- Back, roof and floor of an electrical cabinet hung on two posts.
- Datum: middle of the back, on the posts' front face; x right, y up, z forward.
- The cabinet is 1530 long, 410 high and 204 deep. Separate end sheets, 1.5 thick, close x ±765.
- Posts: M6 screws at x ±720, y -170, 50 and 150.
- Equipment plate on 12 mm standoffs: x 0 and ±630, y -170 and 150. All contents together weigh about 25 kg.
- Cable entries of 50: x ±672, y -130 and -60.
- Door: 8 kg, on three hinges at x 0 and ±620 along the roof's front edge. Their axis lies 14.5 below the roof and 10 ahead of the front. The door's 6 mm foam seal starts at z 229.5.
- Two 80 mm fans blow out through the roof, and air enters by a filter in the floor.
- The roof also carries a mains gland, an air inlet and two braking resistors, each under a hood with a fan. On the floor stand the door's two latches and two gas springs. An M4 screw earths the shell to the right post.
- Dusty hall. 120 a year.

One sheet makes three sides, so only the two ends need welding. It is 1.5 mm DC01, laser cut with all its openings and then folded.

The open front is the weak place, because the door hangs from the roof's edge. There the sheet turns down into a 36 mm rim and then forward into a collar, which makes the roof edge a beam. The rim is deep enough for the hinges to sit in front of it, in the gutter between roof and collar. The floor has the same folds with a rim of only 15, which keeps the mouth tall.

The collar stands 27.5 forward, to z 231.5. It sinks 2 mm into the foam, so the seal does not rely on flat sheet. The rims are mitred to meet those of the ends.

Threads would not hold in 1.5 mm, so hinges and standoffs use pressed-in fasteners. The floor's air window is 180 x 100. With that opening alone the shell could be neither hung nor fitted out, so these holes are cut with it:
- Back, at the places in the brief: six of 6.6 for the posts' screws, six of 8.7 for the standoffs and four of 50 for the cable entries.
- Roof, for the hinges' pressed-in nuts: six of 5.4, 20 to each side of each hinge's middle, at z 193.
- Roof, for the fans: two of 74 at x -5 and 605, z 115, each with four of 4.5 on a 71.5 square.
- Roof, for the resistors, all at z 115: two of 25 at x -290 and 320 for their leads, and four of 5.4 at x -262, -68, 348 and 542 for pressed-in nuts.
- Roof, for the hoods' tapping screws: eight of 3.2 at x -290, 30, 320 and 640, z 53 and 177.
- Roof, for the mains gland: one of 25.5 at x 692, z 29.
- Roof, for the air inlet's tapping screws: two of 3.2 at x 710, z 163.5 and 190.5.
- Back, for the earth screw: one of 4.5 at x 720, y 110.
- Floor, for the filter's tapping screws: four of 3.2 at x 520 and 680, z 63 and 177.
- Floor, for the latches: two of 16 at x ±300, z 183, each with a 4.5 hole 15 to each side.
- Floor, for the gas springs' feet: four of 4.5 at x ±714, z 140 and 174.

CAD program (CadQuery, mm):

```python
"""Cabinet shell. Back, roof and floor of the cabinet: x along it, y up, z toward the door. The roof's rim is the beam that carries the door."""

import cadquery as cq

SHEET = 1.5  # cabinet and covers
CABINET_X = 765
CABINET_D = 204
CABINET_H = 410
GUTTER = 36
SILL = 15
COLLAR_L = 27.5
FILTER_WINDOW = (90, 50)
FLOOR_FILTER = (600, 120)
HOLES = {  # by wall: diameter, and places (x, y in the back; x, z in roof and floor)
    "back": [
        (6.6, [(x, y) for x in (-720, 720) for y in (-170, 50, 150)]),  # screws into the posts
        (8.7, [(x, y) for x in (-630, 0, 630) for y in (-170, 150)]),  # standoffs
        (50, [(x, y) for x in (-672, 672) for y in (-130, -60)]),  # cable entries
        (4.5, [(720, 110)]),  # earth screw
    ],
    "roof": [
        (5.4, [(x + u, 193) for x in (-620, 0, 620) for u in (-20, 20)]),  # the hinges' pressed-in nuts
        (74, [(x, 115) for x in (-5, 605)]),  # fans
        (4.5, [(x + u, 115 + v) for x in (-5, 605) for u in (-35.75, 35.75) for v in (-35.75, 35.75)]),  # the fans' screws
        (25, [(x, 115) for x in (-290, 320)]),  # the resistors' leads
        (5.4, [(x, 115) for x in (-262, -68, 348, 542)]),  # the resistors' pressed-in nuts
        (3.2, [(x, z) for x in (-290, 30, 320, 640) for z in (53, 177)]),  # the hoods' tapping screws
        (25.5, [(692, 29)]),  # mains gland
        (3.2, [(710, z) for z in (163.5, 190.5)]),  # the air inlet's tapping screws
    ],
    "floor": [
        (3.2, [(x, z) for x in (520, 680) for z in (63, 177)]),  # the filter's tapping screws
        (16, [(x, 183) for x in (-300, 300)]),  # latches
        (4.5, [(x + u, 183) for x in (-300, 300) for u in (-15, 15)]),  # the latches' screws
        (4.5, [(x, z) for x in (-714, 714) for z in (140, 174)]),  # the gas springs' feet
    ],
}


def drill(body, wall, face):
    """Cuts the holes that HOLES lists for this wall. face: on one side of its sheet, with z through it."""
    for d, places in HOLES[wall]:
        tools = face.workplane(offset=-1).pushPoints(places).circle(d / 2).extrude(SHEET + 2)
        body = body.cut(tools)
    return body


def fold_mouth(rim):
    """The roof's side of the cabinet's mouth: a rim, mitred to its neighbours' rims, and a collar that ends short of the mitres."""
    outer = CABINET_H / 2
    bend = outer - 2 * SHEET  # the rim's flat part runs from here
    edge = outer - rim + SHEET  # to here
    wall_end = CABINET_D - 2 * SHEET
    collar_start = CABINET_D + SHEET
    collar_end = CABINET_D + COLLAR_L
    section = (
        cq.Workplane("YZ")
        .moveTo(outer, wall_end - SHEET)
        .lineTo(outer, wall_end)
        .tangentArcPoint((bend, CABINET_D), relative=False)
        .lineTo(edge, CABINET_D)
        .tangentArcPoint((edge - SHEET, collar_start), relative=False)
        .lineTo(edge - SHEET, collar_end)
        .lineTo(edge - 2 * SHEET, collar_end)
        .lineTo(edge - 2 * SHEET, collar_start)
        .tangentArcPoint((edge, CABINET_D - SHEET), relative=False)
        .lineTo(bend, CABINET_D - SHEET)
        .tangentArcPoint((outer - SHEET, wall_end), relative=False)
        .lineTo(outer - SHEET, wall_end - SHEET)
        .close()
        .extrude(CABINET_X, both=True)
    )
    rim_x = CABINET_X - 2 * SHEET
    collar_x = CABINET_X - GUTTER
    half = [
        (rim_x, CABINET_H),
        (rim_x, bend),
        (collar_x + SHEET, edge),
        (collar_x, edge),
        (collar_x, 0),
    ]
    outline = (
        cq.Workplane("XY")
        .polyline(half + [(-x, y) for x, y in reversed(half)])
        .close()
        .extrude(2 * CABINET_D)
    )
    return section.intersect(outline)


length, depth = 2 * (CABINET_X - SHEET), CABINET_D - 2 * SHEET

# back, roof and floor
shell = (
    cq.Workplane("XY")
    .box(length, CABINET_H, depth, centered=(True, True, False))
    .edges("|X and <Z")
    .fillet(2 * SHEET)
)
inside = (
    cq.Workplane("XY", origin=(0, 0, SHEET))
    .box(length + 20, CABINET_H - 2 * SHEET, depth + 10, centered=(True, True, False))
    .edges("|X and <Z")
    .fillet(SHEET)
)
shell = shell.cut(inside)

# the mouth
shell = shell.union(fold_mouth(GUTTER)).union(fold_mouth(SILL).mirror("XZ"))

# the floor's filter window
window = (
    cq.Workplane("XZ", origin=(FLOOR_FILTER[0], 5 - CABINET_H / 2, FLOOR_FILTER[1]))
    .rect(2 * FILTER_WINDOW[0], 2 * FILTER_WINDOW[1])
    .extrude(10)
    .edges("|Y")
    .fillet(5)
)
shell = shell.cut(window)

shell = drill(shell, "back", cq.Workplane("XY"))
shell = drill(shell, "roof", cq.Workplane("XZ", origin=(0, CABINET_H / 2, 0)))
shell = drill(shell, "floor", cq.Workplane("XZ", origin=(0, SHEET - CABINET_H / 2, 0)))

result = shell
```
